- Holds a U-shaped circuit board whose infrared beams find a cow's teat above a milking cup.
- Datum: the cup's axis and the housing's underside. The cup's rim is 6 mm below it.
- Field to leave open: 80 mm wide, from 40 mm behind the axis to the front, with no front wall.
- Beams: eight a side, from -35 to 35 mm, which also cross at a slant. They run 2 mm above the board, which is 1.6 mm thick; its parts need 12 mm of height from its underside.
- Panes: one a side, 4 mm thick, with a rebate that leaves a 1.5 mm lip 3 mm wide.
- Support below: two M4 screws at ±24, 50 mm behind the axis; the cable comes up on the centre line, 58 mm behind.
- Board: two M3 screws at ±36, 57 mm behind. A flat lid closes the top.
- Splashed with milk and dung, hosed daily. Two a year.

Slanting beams rule out a row of small holes. Each inner wall gets one aperture, 75 mm long and 12 mm high, and both are cut in one set-up so that they face each other squarely.

The body is a U milled from ABS plate, 122 x 126 x 22 mm. Two a year don't justify a mould, and ABS needs no paint. The floor is 10 mm thick, so the M4 heads can sink 5 mm below the board. The 12 mm above it is room for the board.

Side walls are 2.5 mm. With its 1.5 mm lip inside, a 4 mm pane then lies flush with the wall outside, where dirt would otherwise collect. A groove 3 mm deep under each arm of the board takes the pane's lower lip and the ends of the leads. The beams pass 3.6 mm above the aperture's sill.

End walls are 8 mm thick, enough for four M3 lid screws, 9 mm deep. A 9 mm hole passes the cable's cores.

The model, in OpenSCAD:

```openscad
// Sensor housing. The origin is level with its underside, 160 mm behind the cup's axis and 86 mm behind the back wall; y runs to the open front.

$fn = 96;
eps = 0.01;

SIDES = [-1, 1];  // left and right of the cup's axis
PITCH = 0.5;  // M3
CLEAR = 4.5;  // M4
CUP_Y = 160;
WIRE_Y = 104;
FIELD = 80;
APERTURE = 75;
SENSOR_W = 122;
SENSOR_Y0 = 86;
SENSOR_Y1 = 212;
SENSOR_H = 22;
SENSOR_R = 8;
SENSOR_FLOOR = 10;
SENSOR_WALL = 2.5;
SENSOR_END = 8;
SENSOR_SCREWS = [24, 110];
SENSOR_BOARD_SCREWS = [36, 103];
SENSOR_TAP = 9;
WINDOW_LAP = 3;
GROOVE_W = 11.5;

SENSOR_SCREW_BORE = 8;
SENSOR_SCREW_SINK = 5;
WIRE_PASS = 9;
WIRE_PASS_Y = WIRE_Y - 2;
APERTURE_H = SENSOR_H - SENSOR_FLOOR;  // from the floor up: the beams run 2 over the board, 3.6 over the sill

// A blind thread, drilled three pitches deeper.
module tapped(d, depth, pitch = PITCH) {
    translate([0, 0, -depth])
        cylinder(d = d, h = depth + eps);
    translate([0, 0, -depth - 3 * pitch])
        cylinder(d = d - pitch, h = depth + 3 * pitch + eps);
}

module plain_hole(d) {
    translate([0, 0, -eps])
        cylinder(d = d, h = SENSOR_H + 2 * eps);
}

module pair(p) {
    for (s = SIDES)
        translate([s * p[0], p[1]])
            children();
}

// The sensor's U, drawn in by side at its flanks, by ends at its back and tips, and by gap round the field.
module horseshoe(side, ends, gap, r_out, r_in) {
    offset(r = -r_in) offset(delta = r_in)
        offset(r = r_out) offset(delta = -r_out)
            difference() {
                translate([-SENSOR_W / 2 + side, SENSOR_Y0 + ends])
                    square([SENSOR_W - 2 * side, SENSOR_Y1 - SENSOR_Y0 - 2 * ends]);
                translate([-FIELD / 2 - gap, CUP_Y - FIELD / 2 - gap])
                    square([FIELD + 2 * gap, SENSOR_Y1]);
            }
}

module sensor_outline() {
    horseshoe(0, 0, 0, SENSOR_R, 5.5);
}

module sensor_room() {
    horseshoe(SENSOR_WALL, SENSOR_END, SENSOR_WALL, 3.5, 2);
}

// Under each arm of the board, for the pane's foot and the ends of the leads.
module sensor_grooves() {
    pair([FIELD / 2 + SENSOR_WALL + GROOVE_W / 2, CUP_Y])
        offset(r = 3.5) offset(delta = -3.5)
            square([GROOVE_W, 2 * (SENSOR_Y1 - SENSOR_END - CUP_Y)], center = true);
}

module sensor_lid_screws() {
    pair([(SENSOR_W + FIELD) / 4, SENSOR_Y1 - SENSOR_END / 2]) children();
    pair([FIELD / 2, SENSOR_Y0 + SENSOR_END / 2]) children();
}

difference() {
    linear_extrude(SENSOR_H)
        sensor_outline();

    translate([0, 0, SENSOR_FLOOR])
        linear_extrude(SENSOR_H)
            sensor_room();

    translate([0, 0, SENSOR_FLOOR - WINDOW_LAP])
        linear_extrude(WINDOW_LAP + eps)
            sensor_grooves();

    translate([-(FIELD + 3 * SENSOR_WALL) / 2, CUP_Y - APERTURE / 2, SENSOR_FLOOR])
        cube([FIELD + 3 * SENSOR_WALL, APERTURE, APERTURE_H + eps]);

    pair(SENSOR_SCREWS) {
        plain_hole(CLEAR);
        translate([0, 0, SENSOR_FLOOR - SENSOR_SCREW_SINK])
            cylinder(d = SENSOR_SCREW_BORE, h = SENSOR_SCREW_SINK + eps);
    }

    pair(SENSOR_BOARD_SCREWS)
        plain_hole(3);
    translate([0, WIRE_PASS_Y])
        plain_hole(WIRE_PASS);

    translate([0, 0, SENSOR_H])
        sensor_lid_screws()
            tapped(3, SENSOR_TAP);
}
```
